Everything that hangs on a hydraulic grab rotator, 80 kN in work and 145 kN in a jolt, passes from a cam plate into the shaft through this one piece. The shaft has an M88 x 2 thread, full from 1.3 to 15 mm below the plate's underside; the plate has a hexagonal hole 88.2 mm across flats and six 6 mm holes at radius 53.5, evenly spaced, for pins that may stand out by 16 mm. Between the motor's pistons there is room 115 mm across and 16 mm high; the plate may drag with 580 N m, the piece must never unscrew, and the plate's end play must be adjustable to within 0.2 mm.

A ring nut fits this best: it closes the full circle under the plate and needs no groove in the shaft. It is turned from hollow bar of tempered 42CrMo4, 110 mm across and 15.5 mm high, with seat and thread cut in one chucking so that it bears squarely. The height gives nearly seven turns in mesh. With half of the thread's cylinder as metal, 80,000 / (0.5 x π x 88 x 13.7) = 42 MPa on average. The first turns carry more, so I use all the height there is.

Friction cannot be trusted to lock it. Four notches, 8 mm wide and 5 mm deep, let two pins from the plate stand in them. Four notches against six holes meet every 30 degrees, which is 0.17 mm of travel on this thread, so the nut is run home and eased back to the next match. The notches also take the pegs of the assembly tool.

The part in OpenSCAD (millimetres):

```openscad
// Keeper. A ring nut under the cam. It is run home and eased back until two notches meet two of the cam's holes,
// where the lock pins go in. z = 0 is its lower face; the cam's underside rests on the upper one.

$fn = 360;

BREAK = 0.5;
KEEPER_D = 110;
KEEPER_H = 15.5;
THREAD_D = 88;
SINK_SLOPE = 30;
NOTCHES = 4;
NOTCH_W = 8;
NOTCH_DEPTH = 5;
NOTCH_CORNER = 3;

bore = THREAD_D / 2;
outer = KEEPER_D / 2;
sink = BREAK * tan(SINK_SLOPE);
eps = 0.01;

module rounded_rectangle(size, r) {
    offset(r = r) offset(delta = -r) square(size, center = true);
}

difference() {
    rotate_extrude()
        polygon([
            [bore + BREAK, 0], [outer - BREAK, 0], [outer, BREAK], [outer, KEEPER_H - BREAK], [outer - BREAK, KEEPER_H],
            [bore + BREAK, KEEPER_H], [bore, KEEPER_H - sink], [bore, sink]
        ]);

    translate([0, 0, -eps])
        linear_extrude(KEEPER_H + 2 * eps)
            for (i = [0 : NOTCHES - 1])
                rotate(i * 360 / NOTCHES)
                    translate([outer, 0])
                        rounded_rectangle([2 * NOTCH_DEPTH, NOTCH_W], NOTCH_CORNER);
}
```
